The hub joins a motor's shaft to the glass code disc of its encoder, turning at up to 3000 rpm. The datum is the shaft's rear end face; plus is rearward.
- Shaft stub: 9.99 mm diameter, 12 mm long, with an M4 thread 10 mm deep in its end.
- Two bearings 6802 (bore 15) run on the hub, from -10 to -5 and from -3 to +2, and are bonded on.
- Code disc: 50 mm outside, 14.1 mm bore, 1 mm thick, front face at +4. It is shifted until its track runs true, then bonded. A ring magnet, 14.1 mm bore and 1.5 mm thick, lies on it.
- The bearing carrier's floor is at +2. A light beam passes from a radius of 14.7 mm outward.
- A circuit board begins at +7.8, with a 10 mm hole for reaching the fixing.
- 4,000 a year.

I turn the hub from 303 stainless, which cuts cleanly and won't rust under the disc. The socket and the bearing seats are cut in one chucking, so the bearings run true to the shaft.

The 10 mm socket takes 10.5 mm of the stub and stops on its end face, 1.5 mm short of the stub's root. One M4 screw through the middle holds it, and its head can be reached through the board's hole. The sleeve is 14.98 mm, leaving 0.02 for the bond, and a 17.4 mm shoulder stops the rear bearing's inner ring.

A 27 mm flange, 1.4 mm thick, carries the disc. It stays 0.6 mm off the carrier's floor and 1.2 mm inside the light beam. The pilot above it is only 13.8 mm, so the disc can move 0.15 mm any way while it is centred. The pilot ends at +6.5, level with the magnet and 1.3 mm below the board.

CAD program (CadQuery, mm):

```python
"""Encoder hub. z = 0 is its front end, at -10.5 from the shaft's rear end face, and z points to the rear.

Names that end in _Z are distances behind the motor's mounting face, where the shaft ends at 200.
"""

import cadquery as cq

FLANGE_T = 18
FRAME_L = 156
FRAME_END_Z = FLANGE_T + FRAME_L
STUB_D = 10
SHAFT_END_Z = 200
MOUNT_H = 17.5
MOUNT_Z, MOUNT_T = FRAME_END_Z + MOUNT_H, 0.3
CARRIER_Z = MOUNT_Z + MOUNT_T
ENCODER_BEARING = (15, 24, 5)
ENCODER_BEARING_Z = (190, 197)
BOND = 0.02  # play of a bonded bearing seat
CARRIER_FLOOR = ENCODER_BEARING_Z[1] + ENCODER_BEARING[2] - CARRIER_Z
CODE_DISC, CODE_DISC_Z, DISC_PILOT_D = (50, 14.1, 1), 204, 13.8  # the disc is centred by its track to 0.003 on the turning hub, then bonded
TURN_MAGNET = (22, 14.1, 1.5)
ENCODER_HUB_Z, HUB_SHOULDER_D, ENCODER_HUB_FLANGE = 189.5, 17.4, (27, 1.4)
ENCODER_HUB_END_Z = CODE_DISC_Z + CODE_DISC[2] + TURN_MAGNET[2]
CLEARANCE = {3: 3.4, 4: 4.5, 5: 5.5, 6: 6.6}


def encoder_hub_line():
    """From the socket's floor round to the screw hole, as (radius, z)."""
    floor, stop, seat, end = (z - ENCODER_HUB_Z for z in (SHAFT_END_Z, CARRIER_Z + CARRIER_FLOOR, CODE_DISC_Z, ENCODER_HUB_END_Z))
    bore, sleeve, shoulder, flange, pilot, hole = (d / 2 for d in (STUB_D, ENCODER_BEARING[0] - BOND, HUB_SHOULDER_D, ENCODER_HUB_FLANGE[0], DISC_PILOT_D, CLEARANCE[4]))
    under = seat - ENCODER_HUB_FLANGE[1]
    return [(hole, floor), (bore, floor), (bore, 0.4), (bore + 0.4, 0), (sleeve - 0.4, 0), (sleeve, 0.4), (sleeve, stop), (shoulder, stop), (shoulder, under), (flange, under),
            (flange, seat), (pilot, seat), (pilot, end - 0.3), (pilot - 0.3, end), (hole, end)]


hub = cq.Workplane("XZ").polyline(encoder_hub_line()).close().revolve(360, (0, 0, 0), (0, 1, 0))

result = hub
```
